- What it does: closes the lower rear of a laboratory instrument's mains-powered electronics box and holds its connectors.
- Datum: x = 0 at the box's middle, z = 0 at its mounting plane.
- Box: 260 mm wide; side flanges with M3 threads at x ±121, z 63 and 130. The hood overlaps from z 124 upward and also needs an M3 fixing at x 0, z 130.
- Mains inlet, body 56 × 40 mm: centre (-13, 102); its M3 nuts at x -34 and 8, z 77.
- Two 25-way sockets, screws 47.04 mm apart: (70.5, 113) and (70.5, 95).
- One upright 15-way socket, screws 33.32 mm apart: (107, 102.5).
- M8 round socket: (30.5, 92). M8 hose nipples: (±91, 57).
- Protective earth: an M4 connection inside, near (-33, 48); a 50 × 26 mm rating plate sits outside at (-14, 44).
- Plugs are pushed in by hand. Indoors, solvent drips.
- Yearly need: 400.

Every connector wants its own opening, and 400 a year does not pay for a blanking tool. A flat laser-cut panel of 5052 does the work, with no bends because the box's side flanges back it at both ends. I use 1.52 mm sheet, anodised.

The panel spans z 27 to 136, so the hood laps over its top 12 mm. The inlet's opening is 0.25 mm larger all round than its body. The sockets mount from behind, through openings smaller than their flanges, with 3.4 mm holes for the jack posts. M8 parts get 8.2 mm holes.

At the top middle there is no flange behind the sheet, and 1.52 mm holds only three turns of M3. A 4.2 mm hole there takes a self-clinching nut for the hood. The earth stud is also pressed in, in a 3.97 mm hole, and the rating plate covers its outer end. Anodised all over, the panel would have no sure earth, because the film insulates and the earth wire's terminal would lie on it. So the stud's hole and a 12 mm circle round it on the inner face are masked before anodising and stay bare metal; the stud is pressed in afterwards.

The part in CadQuery (millimetres):

```python
"""Rear panel."""

import cadquery as cq

SKIN = 0.91
SHEET = 1.52
PRESS_FIT = -0.03
STANDOFF_D = 4.2
BOX_HALF = 130
BOX_REAR = -126
PANEL_OUT = BOX_REAR + SKIN
PANEL_IN = PANEL_OUT + SHEET
PANEL_Z = (27, 136)
PANEL_EARTH_AT = (-33, 48)
INLET_AT, INLET_SIZE = (-13, 102), (56, 40)
DSUB_25, DSUB_15 = 47.04, 33.32  # screw pitches of IEC 60807-3 D-sub shells B and A
SERIAL_AT, INTERFACE_AT = ((70.5, 113), (70.5, 95)), (107, 102.5)
REMOTE_AT, NIPPLE_AT, NIPPLE_HOLE = (30.5, 92), ((-91, 57), (91, 57)), 8.2
CLEARANCE = {3: 3.4}
SIDES = (-1, 1)


def window(at, size, radius):
    return (
        cq.Workplane("XZ", origin=(at[0], PANEL_IN, at[1]))
        .rect(*size)
        .extrude(SHEET)
        .edges("|Y")
        .fillet(radius)
    )


def bore(d, *centres):
    return cq.Workplane("XZ", origin=(0, PANEL_IN, 0)).pushPoints(centres).circle(d / 2).extrude(SHEET)


def pair(u, v):
    return [(-u, v), (u, v)]


JACK_POSTS = [
    *[(x + s * DSUB_25 / 2, z) for x, z in SERIAL_AT for s in SIDES],
    *[(INTERFACE_AT[0], INTERFACE_AT[1] + s * DSUB_15 / 2) for s in SIDES],
]
INLET_SCREWS = [(INLET_AT[0] + s * 21, INLET_AT[1] - 25) for s in SIDES]
PANEL_SCREWS = pair(121, 63)
HEM_SCREWS = [*pair(121, 130), (0, 130)]

*corners, middle = HEM_SCREWS

panel = window((0, sum(PANEL_Z) / 2), (2 * BOX_HALF, PANEL_Z[1] - PANEL_Z[0]), 1)
panel = panel.cut(window(INLET_AT, [v + 0.5 for v in INLET_SIZE], 1))
for at in SERIAL_AT:
    panel = panel.cut(window(at, (40.5, 10), 2))
panel = (
    panel.cut(window(INTERFACE_AT, (10, DSUB_15 - 6.5), 2))
    .cut(bore(CLEARANCE[3], *JACK_POSTS))
    .cut(bore(NIPPLE_HOLE, REMOTE_AT, *NIPPLE_AT))
    .cut(bore(CLEARANCE[3], *INLET_SCREWS, *PANEL_SCREWS, *corners))
    .cut(bore(STANDOFF_D, middle))
    .cut(bore(4 + PRESS_FIT, PANEL_EARTH_AT))  # masked from anodising, with a 12 mm circle round it on the inner face
)

result = panel
```
